In a direct-drive drone motor, the rotating bell carries both magnets and propeller. The shaft holds that bell in two bearings.

Heights are from the motor's mounting face, z up:

- Bearings: 12 mm bore, one from z = -2 to 4, the other from 27 to 33, with a loose spacer between their inner rings.
- Bell: 12.00 mm bore from z = 33 to 44, to be held without play. It rests on the upper inner ring.
- Propeller hub: sits on the bell at z = 44 and is centred by the shaft in a 16 mm bore.
- A 15 mm washer under the lower inner ring, held by an M5 screw, must clamp the rings.
- Load: 120 N upward from the bell. Drive torque passes from bell to propeller directly.
- Speed up to 5,000 rpm; wet air with crop chemicals.
- 800 a year.

With no drive torque to carry, the shaft's work is to locate and to hold 120 N of lift. The bearings set its diameter. I turn it from 303 stainless, which machines easily and resists the wet.

The bearing length is 11.99 mm, an easy slide through both rings. Above z = 33 it steps up to 12.04 mm, which presses into the 12.00 mm bell. The step comes after the bearings, so they pass without force.

A head 15.95 mm across and 3 mm high rests on the bell. It passes the lift into the shaft by a shoulder rather than by the press fit alone, and centres the propeller hub.

The lower end stops at z = -1, 1 mm short of the inner ring's face. The washer therefore bears on the ring and not on the shaft. The M5 thread is 11 mm deep. Small chamfers at both ends ease assembly.

CAD program (CadQuery, mm):

```python
"""Motor shaft."""

import cadquery as cq

PITCH = {3: 0.5, 4: 0.7, 5: 0.8, 6: 1}
LEAD_IN = 0.5
MOTOR_H = 44
SPIGOT_H = 2
SHAFT_D = 12
POST_TOP = 33
SHAFT_HEAD_D = 16
SHAFT_HEAD_H = 3
SHAFT_TAP = 11
SHAFT_END = 1 - SPIGOT_H
SHAFT_OUTSIDE = [(SHAFT_END, SHAFT_D - 1.01), (SHAFT_END + LEAD_IN, SHAFT_D - 0.01), (POST_TOP, SHAFT_D - 0.01), (POST_TOP + LEAD_IN, SHAFT_D + 0.04), (MOTOR_H, SHAFT_D + 0.04),
                 (MOTOR_H, SHAFT_HEAD_D - 0.05), (MOTOR_H + SHAFT_HEAD_H - LEAD_IN, SHAFT_HEAD_D - 0.05), (MOTOR_H + SHAFT_HEAD_H, SHAFT_HEAD_D - 1.05)]


def section(outside):
    """Half the section of a turned piece."""
    points = [(d / 2, at) for at, d in outside]
    return cq.Workplane("XZ").polyline([(0, outside[0][0]), *points, (0, outside[-1][0])]).close()


shaft = (
    section(SHAFT_OUTSIDE)
    .revolve(360, (0, 0, 0), (0, 1, 0))
    .faces("<Z").workplane()
    .hole(5, SHAFT_TAP)
    .faces("<Z").workplane()
    .hole(5 - PITCH[5], SHAFT_TAP + 3)
)

result = shaft
```
